One pin carries the whole swing arm of a sack manipulator. It drops in from above. From the top face of the arm's upper boss, going down: the boss, bored 50, to 120; a spacer ring to 135; two tapered roller bearings of 50 bore, whose outer faces are at 135 and 325; then a loose bush of 50 bore to 412, which the arm's lower boss surrounds. Below the bush lie an 8 mm washer and an M20 lock nut, 24 high, which set the bearings' play. The nut must always reach the bush. With the elbow square and a full sack, the pin bends with 1.1 kN m. A hose crosses about 40 above the boss. Someone has to hold the pin still while the nut turns. Yearly need: 120.

The bearings fix the diameter at 50, so the material has to answer for the load. 1.1 kN m on a section modulus of 12.3 cm³ is 90 MPa, and the load comes and goes with every sack. Tempered 42CrMo4 leaves a wide margin for that.

The shank is turned from bar and ground to 49.98, which slides through bosses and bearing rings. It ends at 408, so its shoulder stays 4 mm inside the bush and the nut always tightens on the bush. Below it comes the M20 end, 40 long: a short plain neck, which ends inside the bush, a relief groove, and the thread, which carries the washer. Washer and nut end at 444, and 4 mm of thread stand out.

The head is 62 across and 8 high, well under the hose. Two flats at 55 take a spanner.

CAD program (FreeCAD, mm):

```python
"""Swing pin."""

import FreeCAD as App
import Part
from FreeCAD import Vector

A1 = dict(pin=50, head=(62, 8, 55), thread_l=40, sleeve_l=210, top_l=120, low_l=70)
PIN_PLAY = 0.02
PIN_THREAD = 20
HINGE_GAP, BUSH_OUT = 5, 2
EDGE = 0.5  # lead-in on bores and shaft ends


def half_section(points):
    """Radius and height, to be revolved about Z."""
    corners = [Vector(0, r, z) for r, z in points]
    return Part.Face(Part.makePolygon(corners + corners[:1]))


PITCH = {3: 0.5, 4: 0.7, 5: 0.8, 6: 1, 8: 1.25, 10: 1.5, 12: 1.75, 16: 2, 20: 2.5}  # ISO 261 coarse
RELIEF, PILOT_L = {10: 2.5, 12: 3.15, 20: 4}, 1.5


def threaded_end(thread, start, length):
    """From the shoulder at z = start down: a short plain neck, relief groove, thread and its lead-in."""
    r, depth, groove = thread / 2, 0.7 * PITCH[thread], start - PILOT_L
    return [(r, start), (r, groove), (r - depth, groove), (r - depth, groove - RELIEF[thread]),
            (r, groove - RELIEF[thread]), (r, start - length + depth),
            (r - depth, start - length), (0, start - length)]


def pin_section(head, shank, grip, thread, length):
    """The head bears on z = 0, and the shank points down."""
    r, top = head[0] / 2, head[1]
    return half_section([(0, top), (r - 1, top), (r, top - 1), (r, 0), (shank / 2, 0),
                         (shank / 2, EDGE - grip), (shank / 2 - EDGE, -grip),
                         *threaded_end(thread, -grip, length)])


def spanner_flats(head):
    """What is milled off a pin's head, so that a spanner holds it while its lock nut is turned."""
    across, high, flats = head
    return [Part.makeBox(across, across, high, Vector(-across / 2, y, 0))
            for y in (-flats / 2 - across, flats / 2)]


def hinge_pin_section(swivel):
    """The pin's shoulder stays 4 inside the adjusting bush."""
    grip = swivel["top_l"] + swivel["sleeve_l"] + 2 * HINGE_GAP + swivel["low_l"] + BUSH_OUT - 4
    return pin_section(swivel["head"], swivel["pin"] - PIN_PLAY, grip, PIN_THREAD, swivel["thread_l"])


pin = hinge_pin_section(A1).revolve(Vector(0, 0, 0), Vector(0, 0, 1), 360)
pin = pin.cut(spanner_flats(A1["head"])).removeSplitter()

result = pin
Part.show(result)
```
